- Closes the front of a robot's shoulder and holds the rotary seal round the turning arm hub.
- Datum: the shoulder axis and the housing's seat face; forward is toward the arm.
- Seat: a recess of 140.04 mm diameter, 4 mm deep. Three M5 threads at radius 63.5 mm, at 80°, 200° and 320°, counted upward from the level line toward the robot's middle.
- Behind the seat face is an open pocket, mostly to radius 58.5 mm. A lever swings in it, 1 mm behind the face.
- Seal: 70 × 85 × 8 mm, on a 70 mm sleeve. The hub widens to 76 mm diameter 11 mm in front of the seat face.
- A fixed mark at 95° must help a technician judge the arm's position.
- Hosed down, IP65. 600 a year.

Everything that matters here is round and shares one axis, so the ring is turned from 6061 tube. Black anodising protects it from the wash water.

- The outside is 140 mm and fits the recess with 0.04 mm of play, which centres the seal on the sleeve.
- The ring is 10 mm thick. It stands 6 mm out of the recess and leaves 1 mm to the widened hub.
- The seal's seat is bored from the back, 85 mm wide and 8 mm deep. The seal ends flush there, clear of the lever, and the 2 mm lip left in front stops it from coming out.
- The lip's opening is 72 mm, which leaves 1 mm round the sleeve and shields the seal from a direct jet.
- Three 5.5 mm screw holes lie outside the pocket's main radius.
- Fitted dry, the ring lets water pass the 0.04 mm of play and the screw holes into the open pocket, which misses IP65. So it is bedded in a flange sealant, spread over the seat face outside 58.5 mm radius, all the way round and all round the screw holes. None goes further in: where the pocket is interrupted, the face runs on inward right behind the seal's lip. The film is thin, so that none is squeezed out as far as the lever or the lip. Whoever takes the ring off must clean both faces and spread new sealant.
- A line 1 mm wide and 0.4 mm deep is engraved at 95° as the mark. Alone it doesn't show the arm's position, as the round hub has no line to read against it. The hub's designer is therefore asked for a line of the same width and depth, 10 mm long, along the 76 mm rim from the edge next to the ring. It belongs 85° up from the arm's centre line: the two lines then meet when the arm points level away from the robot's middle. The ring's line crosses the whole face, so it reaches in to the hub's rim.

CAD program (FreeCAD, mm):

```python
"""Seal ring. z runs along the shoulder axis, away from the arm; the housing's seat face lies at z = 52, where the ring is bedded in a flange sealant. x points to the robot's middle, y up."""

import math
import FreeCAD as App
import Part
from FreeCAD import Vector

CLEAR = {3: 3.4, 4: 4.5, 5: 5.5, 6: 6.6}
LEAD = 0.5  # lead-in chamfer
RING_D, RING_FACE, RING_SEAT, RING_SCREW_R = 140, 42, 52, 63.5
RING_SCREW_ANGLES = (80, 200, 320)
INDEX_ANGLE, INDEX_LINE = 95, (1, 0.4)  # engraved across the ring's face: width, depth
SEAL = (70, 85, 8)  # DIN 3760


def polar(radius, angle):
    return radius * math.cos(math.radians(angle)), radius * math.sin(math.radians(angle))


RING_SCREWS = [polar(RING_SCREW_R, a) for a in RING_SCREW_ANGLES]


def profile(corners):
    """A closed face through corners (x, z)."""
    points = [Vector(x, 0, z) for x, z in corners]
    return Part.Face(Part.makePolygon(points + points[:1]))


def holes(places, d, depth):
    return [Part.makeCylinder(d / 2, depth, place, Vector(0, 0, -1)) for place in places]


lip, seat, rim = SEAL[0] / 2 + 1, SEAL[1] / 2, RING_D / 2
part = profile([(lip, RING_FACE), (rim - 1, RING_FACE), (rim, RING_FACE + 1), (rim, RING_SEAT - LEAD), (rim - LEAD, RING_SEAT),
                (seat + LEAD, RING_SEAT), (seat, RING_SEAT - LEAD), (seat, RING_SEAT - SEAL[2]), (lip, RING_SEAT - SEAL[2])])
part = part.revolve(Vector(0, 0, 0), Vector(0, 0, 1), 360)
part = part.cut(holes([Vector(x, y, RING_SEAT) for x, y in RING_SCREWS], CLEAR[5], RING_SEAT - RING_FACE))
index = Part.makeBox(rim - lip + 2, *INDEX_LINE, Vector(lip - 1, -INDEX_LINE[0] / 2, RING_FACE))
index.rotate(Vector(0, 0, 0), Vector(0, 0, 1), INDEX_ANGLE)
part = part.cut(index)

result = part
Part.show(result)
```
